An ocean glider changes its buoyancy with a piston that moves sea water in and out at up to 20 bar, which puts 22.4 kN on it. It travels 46 mm each way from mid-stroke in a 124 mm cylinder and must not touch the wall. A bought rolling diaphragm, 1 mm thick and made for a 114 mm piston, covers the front face and folds back along the side; at mid-stroke the fold lies 28.5 mm behind that face, and it moves half as far as the piston. A 108 mm disc clamps the diaphragm from in front. It screws onto the 40 mm nose of the push rod, whose 56 mm shoulder bears from behind. The back stays dry, and 60 are needed a year.

The piston carries the sea's force from the diaphragm to the rod's shoulder, and gives the diaphragm a smooth wall to roll on. I turn it from 6061 bar in two set-ups and anodise it.

The fold moves 23 mm along the skirt each way, so it reaches 28.5 + 23 = 51.5 mm. The skirt is 56 mm long. The diaphragm presses the sea's 2 MPa onto it: with a 3 mm wall that makes 2.0 x 57 / 3 = 38 MPa.

The head overhangs the shoulder all round. Taken as radial strips, without help from the disc in front, a 10 mm head sees about 105 MPa at the shoulder's edge, against a yield near 275. The rest is bored out from behind, which saves weight on a moving part. The hole is 40.2 mm, so the rod's nose centres it. A 2 mm radius on the front edge keeps the fabric from being cut where it turns.

The part in CadQuery (millimetres):

```python
"""Piston."""

import cadquery as cq

PISTON_R = 57
ROD_NOSE_D = 40
PISTON_HEAD = 10
PISTON_HOLE_R = ROD_NOSE_D / 2 + 0.1
PISTON_WALL = 3

result = (
    cq.Workplane("XY")
    .circle(PISTON_R)
    .extrude(56)
    .faces("<Z")
    .edges()
    .fillet(2)
    .faces(">Z")
    .edges()
    .chamfer(0.5)
    .faces(">Z")
    .workplane()
    .circle(PISTON_R - PISTON_WALL)
    .cutBlind(PISTON_HEAD - 56)
    .faces(">Z")
    .workplane()
    .hole(2 * PISTON_HOLE_R)
)
```
